The owner of a puzzle cube sets its stiffness by turning a small cup that carries a spring. Design the cup. Datum: the cube's centre, z along the screw.

1. It sits in a bore 6.7 mm across at z = 11.7, 6.8 mm at 16.6, then opening at 45° to 8.4 mm.
2. Below are ten V notches with 30° flanks, in five opposite pairs 36° apart, 2.2 to 3.3 mm from z. The lowest is at z = 10.8 mm; each pair is 0.15 mm higher.
3. Spring: 4.5 mm outside, 7.4 mm free, 4.4 N/mm. It bears on the screw's head and must give 5 N in the lowest notch.
4. Screw: 3 mm shank, 6 mm head, underside at z = 19.0 mm.
5. From the lowest notch the cup may rise 1.1 mm, then must stop on the head.
6. A forked tool reaches it from outside through an 8.1 mm opening.
7. It is turned under load, with silicone lubricant.

Quantity: 1.8 million a year.

Teeth that climb notches under spring load need a slippery, tough plastic, so the cup is moulded in acetal.

For 5 N the spring must be 5 / 4.4 = 1.14 mm shorter than free, or about 6.25 mm long. That puts the cup's inner floor at z = 12.75 mm. A shoulder at 17.9 mm meets the screw's head after 1.1 mm of lift, when the spring gives 2.25 × 4.4 = 9.9 N.

The cup is 6.5 mm across with a 0.85 mm wall, and narrows slightly downward to suit the bore and the mould. Two opposite teeth, 1.2 mm wide with 30° flanks, seat in one pair of notches at a time.

Above the shoulder an 8 mm ring surrounds the head. Six slots, 1.2 mm wide and 1 mm deep, take the forked tool at any setting. A 0.5 mm flat on the ring carries the gate, so its stub clears the bore.

The model, in CadQuery:

```python
"""Adjuster. The spring's cup: two teeth below, a stop shoulder and a slotted ring above."""

from math import radians, tan
import cadquery as cq

PLAY = 0.2  # between pieces that slide past each other
WALL = 1.0
FIT_DRAFT = 0.5
SCREW_D = 3
HEAD_AT = 19
CENTRE_END = 9.8
WELL_D = 4.4
LEVELS, STEP = 5, 0.15  # spring settings, of which the softest is set, and the rise between two
FLANK, CREST, TOOTH_W = 30, 0.3, 1.2
CUP_D, CUP_WALL, FLARE_H = 6.5, 0.85, 1.1
RING_D, RING_H, SLOTS, SLOT_W = 8, 1.4, 6, 1.2  # slotted for a forked adjusting tool
GATE_FLAT = 0.5  # on the ring, so that the gate's stub clears the bore
LIFT = 1.1  # of the cup from the lowest notch, until its shoulder meets the screw's head
GAP = PLAY / 2
NOTCH_AT = CENTRE_END + WALL
STAIR_H = (LEVELS - 1) * STEP + CREST
CUP_AT = NOTCH_AT + STAIR_H + PLAY
SPRING_AT = CUP_AT + CUP_WALL
SHOULDER_AT = HEAD_AT - LIFT
FLARE_AT = SHOULDER_AT - FLARE_H
LEAN = tan(radians(FIT_DRAFT))

outer, inner, ring, top = CUP_D / 2, CUP_D / 2 - CUP_WALL, RING_D / 2, SHOULDER_AT + RING_H
hole, recess, narrower = SCREW_D / 2 + GAP, ring - CUP_WALL, (SHOULDER_AT - CUP_AT) * LEAN
flank = NOTCH_AT + TOOTH_W / 2 * tan(radians(FLANK))

tube = cq.Workplane("XY").circle(outer - narrower).circle(WELL_D / 2).extrude(CUP_AT)
teeth = (
    cq.Workplane("YZ")
    .polyline([(0, NOTCH_AT), (TOOTH_W / 2, flank), (TOOTH_W / 2, CUP_AT), (-TOOTH_W / 2, CUP_AT), (-TOOTH_W / 2, flank)])
    .close()
    .extrude(outer, both=True)
    .intersect(tube)
)
cup = (
    cq.Workplane("XZ")
    .polyline([(hole, CUP_AT), (outer - narrower, CUP_AT), (outer, FLARE_AT), (ring, FLARE_AT + ring - outer), (ring, top),
               (recess, top), (recess, SHOULDER_AT), (inner, SHOULDER_AT), (inner - narrower, SPRING_AT), (hole, SPRING_AT)])
    .close()
    .revolve(360, (0, 0, 0), (0, 1, 0))
)
slots = (
    cq.Workplane("XY", origin=(0, 0, top))
    .polarArray(ring, 0, 360, SLOTS)
    .rect(RING_D / 2, SLOT_W)
    .extrude(-WALL)
)
gate = cq.Workplane("YZ", origin=(ring - GATE_FLAT, 0, 0)).rect(2 * RING_D, 3 * top).extrude(ring)

result = cup.union(teeth).cut(slots).cut(gate)
```
